Between the tilting elbow of a fire monitor and its nozzle barrel we need a short connecting pipe, which also carries the camera box.

Zero is the elbow's flat outlet face, 56 mm wide; plus is with the jet. The elbow has a G1 1/4 socket 23 mm deep, threaded for the first 18, with a 3 mm rubber washer of 32 mm bore at the bottom. The barrel starts at +82 and has an M40 x 1.5 internal thread up to +97. Behind that lies a loose ring with arms, which the pipe's end must press home at +98. The camera box clamps round a 40 mm diameter from +40 to +80.

Water: 500 L/min, up to 10 bar. Side knocks reach 50 N at +184. It must come apart with spanners. Twenty a year.

Every joint is round and on one axis, so the neck is turned from 6061-T6 bar. It is hard anodised against wear in the threads and dirty water.

The elbow's end is 20.5 mm long. The washer's top lies 20 mm down, so the neck squeezes it by 0.5 mm just as the shoulder meets the elbow's face. Rubber seals, and metal takes the load. A 32 mm bore matches the washer and runs straight through.

The middle is 40 mm in diameter from +14 to +81, which gives the camera's clamp its full length. The M40 x 1.5 thread then runs from +84 to the end at +98, where the end face holds the armed ring. This joint has no washer, so thread sealant closes and locks it; spanners still undo it.

The collar at the elbow has a hexagon, 46 mm across flats and 14 long, for a spanner.

The thinnest wall is 2.8 mm, in the relief before the front thread. At 10 bar it carries 1 × 32 / (2 × 2.8) = 6 MPa. The side knock bends the neck at the elbow with 9 N m, only 3 MPa.

The part in OpenSCAD (millimetres):

```openscad
// Nozzle neck. z runs with the jet, and the elbow's outlet face, the brief's zero, lies at z = 52.

$fn = 96;
eps = 0.01;

PIPE_THREAD = 41.91;
PIPE_D = 40;
ELBOW_NOSE = 52;
PORT_D = 32;
MALE_L = 20.5;
PIPE_RELIEF = 4;
BARREL_START = 134;
NECK_END = 150;
NOZZLE_FLATS = 46;

// The corners [r, z] of a half section given as [diameter, z] or [diameter, z, chamfer].
function eased(profile) =
    let (n = len(profile), corners = [for (p = profile) [p[0] / 2, p[1]]])
    [for (k = [0 : n - 1])
        let (p = profile[k], here = corners[k])
        each len(p) > 2
            ? [for (end = [corners[(k + n - 1) % n], corners[(k + 1) % n]])
                here + (end - here) / norm(end - here) * p[2]]
            : [here]];

// A G1 1/4 male end from its tip down to its shoulder: thread, then relief.
function pipe_end(shoulder, length = MALE_L) = [
    [PORT_D, shoulder - length, 0.5],
    [PIPE_THREAD, shoulder - length, 1.5],
    [PIPE_THREAD, shoulder - PIPE_RELIEF],
    [38.5, shoulder - PIPE_RELIEF],
    [38.5, shoulder]
];

module flats(sides, across) {
    rotate(180 / sides)
        circle(d = across / cos(180 / sides), $fn = sides);
}

NECK_COLLAR_END = ELBOW_NOSE + 14;
NOZZLE_NECK_PROFILE = [
    each pipe_end(ELBOW_NOSE),
    [52, ELBOW_NOSE, 0.5],
    [52, NECK_COLLAR_END, 3],
    [PIPE_D, NECK_COLLAR_END],
    [PIPE_D, BARREL_START - 1],
    [37.6, BARREL_START - 1],
    [37.6, BARREL_START + 2],
    [PIPE_D, BARREL_START + 2],
    [PIPE_D, NECK_END, 1],
    [PORT_D, NECK_END, 0.5]
];
sides = 6;

difference() {
    rotate_extrude()
        polygon(eased(NOZZLE_NECK_PROFILE));

    // Spanner flats on the collar
    translate([0, 0, ELBOW_NOSE - eps])
        linear_extrude(NECK_COLLAR_END - ELBOW_NOSE + 2 * eps)
            difference() {
                circle(NOZZLE_FLATS);
                flats(sides, NOZZLE_FLATS);
            }
}
```
